Along the body side of a harvester head, this knife shaves branches off stems up to 550 mm thick, 150 knives a year. Origin: the pivot axis at the top face of its boss; x toward the head's middle, y away from the stem. The pivot pin is 44.9 mm, and the boss's bush ends 2.5 mm above the face. The middle of the head is at x = 436, and the stem's skid at y = 26. Branches can push down with all of the 27 kN feed pull. Two steel toes, their tops 5 mm below the origin, can carry that: one at x 411 to 436, y 58 to 113; one at x 673 to 698, y -38 to 58. A 40 mm spring on an M16 bolt, at x = 116 and 27 mm up, presses the knife 30 mm past the skid; it yields 4°.

Edge, curved blade, supporting flange and hub run into one another in changing thickness, which a casting gives in one piece. At 150 a year a sand pattern pays and forging dies do not. The steel is 42CrMo4, quenched and tempered so that it keeps an edge.

The blade's inner face has a 290 mm radius, a little more than the largest stem's 275, so it bears near the middle and does not dig in at its ends. Behind it a flange reaches 86 mm back. Its flat underside floats 1 mm over both toes, or 0.5 mm once the hub has sunk onto its bush: the knife swings freely, and settles on them when branches push, which relieves the pivot. Sand casting strays by more than that gap, so the underside and the hub's lower face are cast 3 mm proud and milled in one setting.

The upright faces have 2° of draft or more from a parting through the flange. That includes the end of the hub's arm, a step 27 mm high behind the blade: with no draft it would tear the sand as the pattern is lifted out, so it leans by 2°, which is 1 mm over its height. The top is cast with a blunt land, then ground to a 42° edge. The bore is tight on the pin, so pin and knife turn together in the boss. A 10 mm deep pocket seats the spring, with the M16 thread at its bottom.

CAD program (build123d, mm):

```python
"""Top knife. The pivot axis is at x = y = 0, x points away from the head's middle, and z = 0 is the mould's parting, 10 mm above the boss's top face."""

import functools
import math
from build123d import *

PIN_PLAY = 0.1
KNIFE_PIN = 45
EDGE_LAND = 4
EDGE_BEVEL = 30
DRAFT = 2
EDGE_SLOPE = 50
EDGE_DROP = 1
UPPER_FOOT = 45
TOP_BOSS_D = 96
TOP_AT = (436, -36)
TOP_KNIFE_Z = 1580
TOP_HUB = (-7, 42)
TOP_ARC, TOP_R, TOP_BLADE, TOP_FLANGE, TOP_ARM_BACK = (-424, -296), 290, (-39, 85), 86, 24
TOP_SOLE = -14
TOP_BORE = KNIFE_PIN - PIN_PLAY - 0.08  # tight on its pin
SPRING_X = 320
SPRING_Z = 1597
SPRING_D = 40
SPRING_SEAT = 10
UP = (0, 0, 1)
RIGHT = (1, 0, 0)
AFT = (0, 1, 0)
CUT = Mode.SUBTRACT
HANGING = (Align.CENTER, Align.CENTER, Align.MAX)
CHAMFER = 1
PITCH = {3: 0.5, 4: 0.7, 6: 1, 8: 1.25, 10: 1.5, 12: 1.75, 16: 2, 20: 2.5}


def polar(r, angle, about=(0, 0)):
    return (about[0] + r * math.cos(math.radians(angle)), about[1] + r * math.sin(math.radians(angle)))


def facing_up(edges):
    face = Face(Wire(edges))
    return face if face.normal_at().Z > 0 else -face


def outline(corners):
    """A face from corners (x, y) or (x, y, radius)."""
    points, runs = [Vector(c[0], c[1]) for c in corners], []
    for k, (p, corner) in enumerate(zip(points, corners)):
        a, b = (points[k - 1] - p).normalized(), (points[(k + 1) % len(points)] - p).normalized()
        r, half = (*corner, 0)[2], math.radians(a.get_angle(b)) / 2
        runs.append((p + a * r / math.tan(half), p + (a + b).normalized() * (r / math.sin(half) - r), p + b * r / math.tan(half)) if r else (p,))
    return joined(runs)


def joined(runs):
    edges = []
    for run, following in zip(runs, runs[1:] + runs[:1]):
        edges += [Edge.make_three_point_arc(*run)] if len(run) == 3 else []
        edges += [Edge.make_line(run[-1], following[0])] if (Vector(run[-1]) - Vector(following[0])).length > 1e-6 else []
    return facing_up(edges)


def half(corners):
    """The half section (r, z) of a round piece."""
    return Plane.XZ * outline(corners)


def at(x=0, y=0, z=0, up=UP, along=None):
    """A place with the piece's z pointing up and its x along."""
    return Location(Plane((x, y, z), x_dir=along or (AFT if abs(up[0]) > 0.99 else RIGHT), z_dir=up))


def ported(places, d, pitch, thread, depth):
    """Holes that run down the places' z, tapped at the mouth."""
    with Locations(*places):
        Cylinder(d / 2, thread, align=HANGING, mode=CUT)
        Cylinder((d - pitch) / 2, depth, align=HANGING, mode=CUT)


def tapped(places, d, thread):
    ported(places, d, PITCH[d], thread, thread + 3 * PITCH[d])


def seat(place, d, depth, through=True):
    """A bore down the place's z, with a lead-in at each open end."""
    r, c = d / 2, CHAMFER
    end = [(r, c - depth), (r + c, -depth)] if through else [(r, -depth)]
    revolve(place * half([(0, 0), (r + c, 0), (r, -c), *end, (0, -depth)]), Axis.Z.located(place), mode=CUT)


def lean(height):
    return abs(height) * math.tan(math.radians(DRAFT))


def bevel_width(height):
    return height / math.tan(math.radians(EDGE_SLOPE))


def grind_bevel(foot, top):
    way, height = foot % 0, top + 1 - (foot @ 0).Z
    sweep(Plane(foot @ 0, (-way.Y, way.X, 0), way) * outline([(0, 0), (bevel_width(height), height), (0, height)]), foot, mode=CUT)


def cast_hub(r, low, high):
    return half([(0, low), (r - lean(low), low, 3), (r, 0), (r - lean(high), high, 3), (0, high)])


@functools.cache
def top_knife_blank():
    low, top = TOP_BLADE
    section = [(0, 0), (lean(low), low), (20, low), (30, TOP_SOLE, 8), (TOP_FLANGE - 1, TOP_SOLE), (TOP_FLANGE, 0), (TOP_FLANGE - 1, 11), (28, 14, 14), (23, top - EDGE_BEVEL),
               (lean(top) + EDGE_LAND, top), (lean(top), top)]
    start = Plane((*TOP_ARC, 0), x_dir=(*polar(1, 30), 0), z_dir=(*polar(1, -60), 0))
    sector = lambda z: Plane.XY.offset(z) * outline([polar(abs(z) * 0.12, 93, TOP_ARC), polar(700, 44, polar(abs(z) * 0.12, 93, TOP_ARC)), polar(700, 143, polar(abs(z) * 0.12, 93, TOP_ARC))])
    arm = lambda z: Plane.XY.offset(z) * outline([(0, -38 + lean(z)), (0, TOP_ARM_BACK - lean(z)), (-300 + lean(z), TOP_ARM_BACK - lean(z)), (-300 + lean(z), -12), (-212, -64 + lean(z))])  # the end's front corner lies inside the blade
    with BuildPart() as part:
        revolve(start * outline([(TOP_R + c[0], *c[1:]) for c in section]), Axis((*TOP_ARC, 0), UP), 125)
        loft([sector(low - 1), sector(0), sector(top + 1)], ruled=True, mode=Mode.INTERSECT)
        loft([arm(TOP_HUB[0] + 1), arm(0), arm(TOP_HUB[1] - 2)], ruled=True)
        revolve(cast_hub(TOP_BOSS_D / 2, *TOP_HUB), Axis.Z)
    return part.part


SPRING_POCKET, SPRING_THREAD = (SPRING_X - TOP_AT[0], TOP_ARM_BACK - SPRING_SEAT, SPRING_Z - TOP_KNIFE_Z), 37


def top_bevel_foot():
    top = TOP_BLADE[1]
    r = TOP_R + lean(top) + bevel_width(top - EDGE_DROP - UPPER_FOOT)
    return Edge.make_three_point_arc(*((*polar(r, angle, TOP_ARC), UPPER_FOOT) for angle in (40, 90, 148)))


pocket, r = at(*SPRING_POCKET, AFT), SPRING_D / 2 + 0.1
with BuildPart() as part:
    add(top_knife_blank())
    grind_bevel(top_bevel_foot(), TOP_BLADE[1])
    seat(at(z=TOP_HUB[1]), TOP_BORE, TOP_HUB[1] - TOP_HUB[0])
    revolve(pocket * half([(0, 20), (r, 20), (r, 0), (0, -r / math.tan(math.radians(59)))]), Axis.Z.located(pocket), mode=CUT)
    tapped([pocket], 16, SPRING_THREAD)

result = part.part
```
